- Two bearing plates in a drone must stand parallel, with their inner faces 60 mm apart. This part spaces them, and is also the hard stop for a folding arm.
- Datum: the lower plate's inner face, on the part's axis.
- Each plate has a round seat 8 mm across and 3.2 mm deep, with a 4.5 mm hole through it for an M4 screw from outside.
- The arm's root is 30 mm square and strikes the part from the side between 13 and 43 mm up, 28 mm from the arm's pivot.
- The arm's drive can push with 12 N m, which makes about 430 N at the contact.
- The arm's stopping angle depends on the part's diameter: its surface must lie 6 mm from its axis.
- Inside the fuselage, dry. 192 a year.

Everything here is round about one axis, so I turn it from 12 mm bright bar in 6061-T6. The bar's own surface is the stop face and needs no cut.

The shoulders are 60 mm apart and set the distance between the plates. A spigot on each end, 7.96 mm across and 3 mm long, locates in the 8 mm seat; it ends 0.2 mm short of the bottom, so that the shoulder seats and not the spigot. A 0.5 mm chamfer leads it in.

Taken as a beam on two supports with 430 N in the middle, the post sees 6.4 N m. Its section modulus is 170 mm³, so the stress is 38 MPa, far below yield. The M4 threads go 16 mm deep from each end, which leaves the middle solid where the arm strikes. Both ends are alike, so it can't be fitted the wrong way up.

The model, in build123d:

```python
"""Post. Spaces the pivot plates and stops an arm."""

from build123d import *

POD_TOP = 302
PIVOT_WEB = 5
PIVOT_TOP = 372
POST_D = 12
POST_SPIGOT = (8, 3)
POST_THREAD = 16
POST_LENGTH = PIVOT_TOP - POD_TOP - 2 * PIVOT_WEB
Z = Vector(0, 0, 1)
CUT = Mode.SUBTRACT


def rod(at, along, d, length):
    return Solid.make_cylinder(d / 2, length, Plane(tuple(at), z_dir=along))


def pegs(places, along, d, length, mode=Mode.ADD):
    add([rod(at, along, d, length) for at in places], mode=mode)


def holes(places, along, d, depth):
    pegs(places, along, d, depth, CUT)


def turn(*outline):
    """Revolves an outline of (radius, z) about Z."""
    revolve(Face(Wire.make_polygon([(r, 0, z) for r, z in outline])), Axis.Z)


POST_OUTLINE = [(0, -POST_SPIGOT[1]), (POST_SPIGOT[0] / 2 - 0.5, -POST_SPIGOT[1]), (POST_SPIGOT[0] / 2 - 0.02, 0.5 - POST_SPIGOT[1]), (POST_SPIGOT[0] / 2 - 0.02, 0), (POST_D / 2, 0)]

with BuildPart() as post:
    turn(*POST_OUTLINE, *((r, POST_LENGTH - z) for r, z in POST_OUTLINE[::-1]))
    holes([(0, 0, -POST_SPIGOT[1]), (0, 0, POST_LENGTH + POST_SPIGOT[1] - POST_THREAD)], Z, 4, POST_THREAD)

result = post.part
```
